The right side of a draw-out breaker's body: it carries rollers, racking shaft and hoist stud, and opens the cradle's shutter.

Positions y/z in mm, rearward from the fascia and up from the shelf.
- It lies against the moulded case; a racking fork turns 3.5 outside the case.
- Racking shaft, 14, turning: 85/81. A fault presses it back and down, with an estimated 11 kN.
- Pole shaft, 16, passing through: 110/238. Its bearing's M5 screws, 18 above and below, need play for lining up.
- 10 mm studs: rollers 122/78, 203/66; hoist 150/355.
- Case bolts, M6, lengthwise: 15 inside the case's flank, z 66 and 272, seats at y 221.
- M6 cross members: y 239.2, z 27, 43, 349, 365.
- M5 gearbox: 50/153, 112/147, 111/186.
- M4 deck: 72/303, 102/303. M4 feet: 84/27, 200/27.
- 3.5 mm carrier screws: 72/380, 102/380.
- 4 mm bracket rivets: 70/203, 81/203. The cover's bracket passes in front of the plate, to y 58, and to 59.6 in its bend at the case's flank; its M4 screw and nut, lengthwise, 4.5 outside the case's flank at z 203, reach y 62.7.
- Shutter roller, 10 diameter: 276.5/190 with the breaker at TEST; lifted 21.2 within 14.2 of travel from there, as the stabs enter the shutter, and 25 in all.
- 3,000 yearly.

Nearly everything on this side of the body hangs on one plate, so its thickness comes first. In a fault the racking shaft presses on its hole with 11,000 N / (14 x 3) = 262 MPa, which S355 stands at 3 mm. At 2 mm it would be 393 MPa and the hole would stretch; at 4 mm the plate would touch the fork.

A plate of this size doesn't justify a die for 3,000 a year. I laser-cut it, bend it and zinc-plate it. The seats of shaft and studs are reamed in one jig.

Two tabs, 24 high, are bent inward under the case bolts, so the case needs no side screws. How far they bend in a fault is to be tested.

At the rear the plate runs out into a tail. Its edge slopes 25 over 14 and lifts the shutter's roller directly, without a separate cam. The roller is up 23.8 after 14.2 of travel, and the full 25 after 17.4, once it has rounded the crest.

The pole bearing's M5 screws get 6.6 mm holes. That leaves 0.8 all round, so the bearing can line up with its shaft before they are tightened.

The model, in CadQuery:

```python
"""Right cheek. y and z are the brief's; x runs to the right from the breaker's middle, so the case's flank is at 135."""

from math import atan2, tan
import cadquery as cq


def shifted(p, du, dv):
    return (p[0] + du, p[1] + dv)


def wide(size):
    return (-size / 2, size / 2)


def grid(us, vs):
    return [(u, v) for u in us for v in vs]


SHEET = 3
RAIL_Z = (36, 70)
ROLLER_D = 16
ROLLER_SHANK = 10
LIP_H = 12
ROLLERS = [(122, RAIL_Z[1] + ROLLER_D / 2), (203, RAIL_Z[1] + ROLLER_D / 2 - LIP_H)]
SHUTTER_LIFT = 25
RAMP_RUN = 14
SHUTTER_ROLLER = (276.5, 190)
COVER_SCREW = (139.5, 203)
COVER_SEAT = 56
CASE_X = 135
CASE_REAR = 233
BOLT_Z = (66, 272)
CHEEK_BOLTS = grid((240 / 2,), BOLT_Z)
TAB_Y = (221, 224)
MEMBER_SIZE = (12, 30)
MEMBER_Z = (35, 357)
MEMBER_HOLES = wide(16)
MEMBER_Y = CASE_REAR + 0.2 + MEMBER_SIZE[0] / 2
MEMBER_SCREWS = [(MEMBER_Y, z + dz) for z, dz in grid(MEMBER_Z, MEMBER_HOLES)]
FEET = grid((84, 200), (27,))
DECK_SCREWS, CARRIER_SCREWS = grid((72, 102), (303,)), grid((72, 102), (380,))
BRACKET_RIVETS = grid((70, 81), (COVER_SCREW[1],))
LIFTING_STUD = (150, 355)
POLE_SHAFT = (110, 238)
POLE_BEARING_SCREWS = [shifted(POLE_SHAFT, 0, dz) for dz in wide(36)]
CROSS_SHAFT = (85, 81)
CROSS_D = 14
MOTOR_SCREWS = [(50, 153), (112, 147), (111, 186)]


def plate(*corners):
    """The flat sheet, outlined in (y, z); a third number rounds that corner."""
    body = (
        cq.Workplane("YZ", origin=(CASE_X, 0, 0))
        .polyline([c[:2] for c in corners])
        .close()
        .extrude(SHEET)
    )
    for u, v, r in (c for c in corners if len(c) > 2):
        middle = (CASE_X + SHEET / 2, u, v)
        body = body.edges(cq.selectors.NearestToPointSelector(middle)).fillet(r)
    return body


def tab(z):
    """A tab bent inward from the rear edge, with inside radius 3."""
    r = 3
    outer = CASE_X + SHEET
    return (
        cq.Workplane("XY", origin=(0, 0, z))
        .moveTo(outer, rear - 5)
        .lineTo(outer, TAB_Y[0] - r)
        .tangentArcPoint((-r - SHEET, r + SHEET))
        .lineTo(110, TAB_Y[1])
        .lineTo(110, TAB_Y[0])
        .lineTo(CASE_X - r, TAB_Y[0])
        .tangentArcPoint((r, -r))
        .lineTo(CASE_X, rear - 5)
        .close()
        .extrude(12, both=True)
    )


def drill(places, d):
    return cq.Workplane("YZ").pushPoints(places).circle(d / 2).extrude(200)


# A side of the body: its tabs go under the case bolts, its tail lifts the shutter.
slope = atan2(SHUTTER_LIFT, RAMP_RUN)
crest = shifted(SHUTTER_ROLLER, -RAMP_RUN - 0.5 - 5 * tan(slope / 2), SHUTTER_LIFT - 5)
toe = shifted(crest, RAMP_RUN, -SHUTTER_LIFT)
rear, tail = TAB_Y[0] - 3, MEMBER_Y + MEMBER_SIZE[0] / 2
low, high = MEMBER_Z[0] + MEMBER_SIZE[1] / 2, MEMBER_Z[1] - MEMBER_SIZE[1] / 2

cheek = plate(
    (40.5, 26, 3), (58, 26), (58, 20), (tail, 20, 3), (tail, low, 3), (rear, low, 1),
    (rear, 170, 5), (toe[0], 170, 2), toe, crest, (rear, crest[1], 5),
    (rear, high, 5), (tail, high, 3), (tail, 386, 5), (60, 386, 5), (60, 186, 3), (40.5, 186, 3),
).cut(drill([(COVER_SEAT + 2, COVER_SCREW[1])], 12))

for z in BOLT_Z:
    cheek = cheek.union(tab(z))
cheek = cheek.cut(cq.Workplane("XZ").pushPoints(CHEEK_BOLTS).circle(6.6 / 2).extrude(-300))

for places, d in (
    ([POLE_SHAFT], 20),
    ([CROSS_SHAFT], CROSS_D),
    ([*ROLLERS, LIFTING_STUD], ROLLER_SHANK),
    (FEET, 4),
    (BRACKET_RIVETS + CARRIER_SCREWS, 4.1),
    (DECK_SCREWS, 4.5),
    (MEMBER_SCREWS + POLE_BEARING_SCREWS, 6.6),
    (MOTOR_SCREWS, 5.5),
):
    cheek = cheek.cut(drill(places, d))

result = cheek
```
